A prosthetic finger turns 73° toward the palm about a centre that has no pin, and this part, fixed to the socket, guides it there and holds it in nine positions 8.5° apart. With that centre as datum and angles from the straight finger (positive to the back), the finger brings two ribs at radii 9.6 to 11 mm with 7.9 mm between them, cheeks outside them that end at 24° when it is straight, a pawl 7 mm wide with a 2.4 mm gap in its middle, whose edge meets the part at radius 12.25 mm and 31°, and two release props 1.2 mm thick, their inner faces 2.7 mm either side of the middle, whose toes at radius 12.95 mm must be pushed over at each end of travel. The props pivot at (15.2, −4.1), measured along the straight finger and toward its back, and have 14° of swing; their toes are 0.65 mm in radius about (12.25, −4.2). Tapped M2 bosses stand at 46° (radius 10.4 mm, 6.2 mm apart) and −77° (8.8 mm, 4.2 mm apart), a 2 mm link is held at (9.9, 2.7) by a 1.5 mm coiled pin, the pawl brings 1.2 kN cycled and 1.9 kN at worst, and 60 a year must stand sweat.

The pawl's load decides the material. Where the teeth are narrowest it bears on about 2.6 × 0.9 mm, so 1.9 kN gives some 800 MPa. That calls for hardened 420 stainless, milled from a block before hardening. Sweat can pit this steel, so it is tempered low and passivated, and the wearer has to rinse and dry it.

The part is an arc of 13 mm outer radius. A groove 1.6 mm wide in each side takes the ribs with 0.1 mm of play. It is open at the lower end, with a lead-in, so the finger can be turned on.

The teeth on the back have faces that lean 18° toward the fingertip, from square to the finger as it stands in that tooth, which draws the pawl in under load. Below −20° they are 5 mm wide, with a channel on either side for the props' toes. The channels' upper ends push the props back when the finger is straight, and a pin in a boss at the lower end pushes them over at 73°.

A 2.2 mm slot along the middle lets the link sink in. Each end has a flat seat with two countersunk M2 holes, and two ears stop the finger straight.

The part in CadQuery (millimetres):

```python
"""Short track."""

import math
import cadquery as cq

POSITIONS = {65: 9, 70: 10, 75: 10}  # locked positions, with the straight one
TOOTH_PITCH = {9: 8.5, 10: 7.5}  # degrees
FLEXION = 73
PLAY = 0.05
RAIL_PLAY = 0.1
LEAD_IN = 0.3
CORNER = 0.8
TRACK_R, ROOT_R, CHANNEL_R = 13, 12.25, 11.9  # root and channel
GROOVE_R, TRACK_INNER_R = (9.5, 11.1), 8.6
RAIL_HALF, WEB_HALF, TEETH_HALF, TAB_HALF = 4.65, 3.85, 2.5, 5.3
TAB_START, TRACK_START, TEETH_END, TRACK_END = 32, 57, -58, -93
STOP_R, STOP_END, STOP_HALF = (9.3, 12), 34, 6.3  # the ears that stop the finger straight
STOP_BOSS_R, STOP_BOSS_ROOT = 1.4, (11, -89)  # holds the stop pin; radius and angle of its root
PAWL_ANGLE = 31
RISER_LEAN = 18
SLOT_ANGLES, SLOT_LAND = (25, -74.5), (4.35, -8.1)  # the slot's ends, and where its lower one is blunted
TABS = ((46, 12.8, 10.4, 3.1), (-77, 11.8, 8.8, 2.1))  # angle, radius of the screws' heads and of the seat, half the screw spacing
SEAT_REACH = (3, -2.8)
M2_HEAD = 4.0
M2_CLEAR = 2.2
RIB_ANGLES = (24, -42)
PROP_PIVOT = (15.2, -4.1)
PROP_TOE = (12.25, -4.2)
PROP_TOE_R = 0.65
PROP_SWING = 14
PROP_SPARE = 0.2
PIN_A = (9.9, 2.7)  # on the track
SLOT_HALF = 1.1
PIN = 1.5


def polar(radius, angle, about=(0, 0)):
    return (about[0] + radius * math.cos(math.radians(angle)), about[1] + radius * math.sin(math.radians(angle)))


def bearing(point, about=(0, 0)):
    return math.degrees(math.atan2(point[1] - about[1], point[0] - about[0]))


def swung(point, angle, about=(0, 0)):
    return polar(math.dist(point, about), bearing(point, about) + angle, about)


def shifted(point, x):
    return (point[0] + x, point[1])


def both_sides(y, depth):
    """Workplanes from which an extrusion of that depth fills the room from y outward, left and right."""
    return cq.Workplane("XZ", origin=(0, -y, 0)), cq.Workplane("XZ", origin=(0, y + depth, 0))


def sector(workplane, r0, r1, a0, a1):
    middle = (a0 + a1) / 2
    return (
        workplane.moveTo(*polar(r1, a1))
        .threePointArc(polar(r1, middle), polar(r1, a0))
        .lineTo(*polar(r0, a0))
        .threePointArc(polar(r0, middle), polar(r0, a1))
        .close()
    )


def radial(angle, radius, y=0):
    """A plane on the track's arc whose Z points away from the centre that the finger turns about and whose X points toward extension."""
    (x, z), (c, s) = polar(radius, angle), polar(1, angle)
    return cq.Plane(origin=(x, y, z), xDir=(-s, 0, c), normal=(c, 0, s))


def screw_planes():
    """The top of each mounting screw's head."""
    return [radial(angle, head, side * y) for angle, head, _, y in TABS for side in (1, -1)]


def tooth_gap(positions, k):
    """Top of the riser, root and end of the tread of locked position k."""
    turn, root = -k * TOOTH_PITCH[positions], polar(ROOT_R, PAWL_ANGLE)
    return [swung(p, turn) for p in (polar(2, 90 - RISER_LEAN, root), root, polar(1.5, -RISER_LEAN, root))]


def stop_pin_place():
    """At full flexion the pin has rocked the release props as far as they can swing inside the finger, and so stops the finger."""
    toe = swung(PROP_TOE, PROP_SPARE - PROP_SWING, PROP_PIVOT)
    along = bearing(PROP_PIVOT, toe)
    return swung(polar(PROP_TOE_R + PIN / 2, along - 90, polar(RAIL_PLAY, along, toe)), -FLEXION)


def make_track(positions):
    """Hardened arc with a rail groove in each side, ratchet teeth on its back, a screw tab at each end and a boss for the stop pin."""
    groove_mid, groove_width = sum(GROOVE_R) / 2, GROOVE_R[1] - GROOVE_R[0]
    groove_end = RIB_ANGLES[0] - math.degrees((groove_width / 2 + PLAY) / groove_mid)
    beyond = TRACK_END - 5

    track = sector(cq.Workplane("XZ"), TRACK_INNER_R, TRACK_R, TRACK_START, TRACK_END).extrude(TAB_HALF, both=True)
    for side in both_sides(RAIL_HALF, 1):
        track = track.cut(sector(side, TRACK_INNER_R - 1, TRACK_R + 1, TAB_START, beyond).extrude(1))
    track = track.union(sector(cq.Workplane("XZ"), *STOP_R, RIB_ANGLES[0], STOP_END).extrude(STOP_HALF, both=True))

    # the upper tab's round corners
    tab_plane, half = radial(TABS[0][0], 7), TAB_HALF + 0.01
    tab = (
        cq.Sketch()
        .polygon([(-2, half), (2.45, half), (2.45, -half), (-2, -half), (-2, half)])
        .vertices(">X")
        .fillet(2)
    )
    track = track.cut(
        cq.Workplane(tab_plane)
        .center(4, 0)
        .rect(8, 14)
        .extrude(7)
        .cut(cq.Workplane(tab_plane).placeSketch(tab).extrude(7))
    )

    # flat seats for the bracket's bosses
    for (angle, _, seat, _), reach in zip(TABS, SEAT_REACH):
        points = [swung(p, angle) for p in ((seat, -reach), (seat, 2 * reach), (5, 2 * reach), (5, -reach))]
        x, z = points[0]
        track = track.cut(
            cq.Workplane("XZ")
            .polyline(points)
            .close()
            .extrude(TAB_HALF + 1, both=True)
            .edges("|Y")
            .edges(cq.selectors.NearestToPointSelector((x, 0, z)))
            .fillet(CORNER)
        )

    # rail grooves, open at the lower end
    middle = (groove_end + beyond) / 2
    for side in both_sides(WEB_HALF, 2):
        track = track.cut(
            side.moveTo(*polar(GROOVE_R[1], beyond))
            .threePointArc(polar(GROOVE_R[1], middle), polar(GROOVE_R[1], groove_end))
            .threePointArc(
                polar(groove_width / 2, groove_end + 90, polar(groove_mid, groove_end)),
                polar(GROOVE_R[0], groove_end),
            )
            .threePointArc(polar(GROOVE_R[0], middle), polar(GROOVE_R[0], beyond))
            .close()
            .extrude(2)
        )
    lead_in = [polar(groove_width / 2 + LEAD_IN, TRACK_END + 90 * k, polar(groove_mid, TRACK_END)) for k in range(4)]
    for side in both_sides(WEB_HALF, 2):  # lead-in for the ribs
        track = track.cut(side.polyline(lead_in).close().extrude(2))

    # the props' channels, whose upper ends reset them, and the recess for the lower screws
    reset = math.degrees(math.asin((PROP_TOE[1] + PROP_TOE_R - CORNER) / (CHANNEL_R + CORNER)))
    for y, start in ((TEETH_HALF, reset), (0, TEETH_END)):
        middle, along = (start + beyond) / 2, start - reset
        corner = polar(CHANNEL_R + CORNER, start)
        corner_end = polar(CORNER, along + 90, corner)
        for side in both_sides(y, 6):
            track = track.cut(
                side.moveTo(*polar(TRACK_R + 1, start))
                .threePointArc(polar(TRACK_R + 1, middle), polar(TRACK_R + 1, beyond))
                .lineTo(*polar(CHANNEL_R, beyond))
                .threePointArc(polar(CHANNEL_R, middle), polar(CHANNEL_R, start))
                .threePointArc(polar(CORNER, (start + along + 270) / 2, corner), corner_end)
                .lineTo(*polar(2, along, corner_end))
                .close()
                .extrude(6)
            )

    stop_pin, boss_root = stop_pin_place(), polar(*STOP_BOSS_ROOT)
    track = track.union(
        cq.Workplane("XZ")
        .center((stop_pin[0] + boss_root[0]) / 2, (stop_pin[1] + boss_root[1]) / 2)
        .slot2D(math.dist(stop_pin, boss_root) + 2 * STOP_BOSS_R, 2 * STOP_BOSS_R, bearing(boss_root, stop_pin))
        .extrude(TEETH_HALF, both=True)
    )

    for k in range(positions):
        track = track.cut(
            cq.Workplane("XZ").polyline(tooth_gap(positions, k)).close().extrude(TAB_HALF + 1, both=True)
        )

    # slot for the first link
    slot = [
        polar(14, SLOT_ANGLES[0]),
        polar(20, -30),
        polar(14, SLOT_ANGLES[1] - 4),
        polar(11.5, SLOT_ANGLES[1] + 2),
        SLOT_LAND,
        shifted(SLOT_LAND, -2),
        polar(7, SLOT_ANGLES[0] + 5),
    ]
    track = track.cut(cq.Workplane("XZ").polyline(slot).close().extrude(SLOT_HALF, both=True))

    track = track.cut(cq.Workplane("XZ").pushPoints([PIN_A, stop_pin]).circle(PIN / 2).extrude(10, both=True))

    clear, head = M2_CLEAR / 2, M2_HEAD / 2
    screw = (
        cq.Workplane("XZ")
        .polyline([(0, -4), (clear, -4), (clear, clear - head), (head, 0), (head, 4), (0, 4)])
        .close()
        .revolve(360, (0, 0, 0), (0, 1, 0))
    )
    for plane in screw_planes():
        track = track.cut(cq.Workplane(obj=screw.val().moved(cq.Location(plane))))
    return track


result = make_track(POSITIONS[65])
```
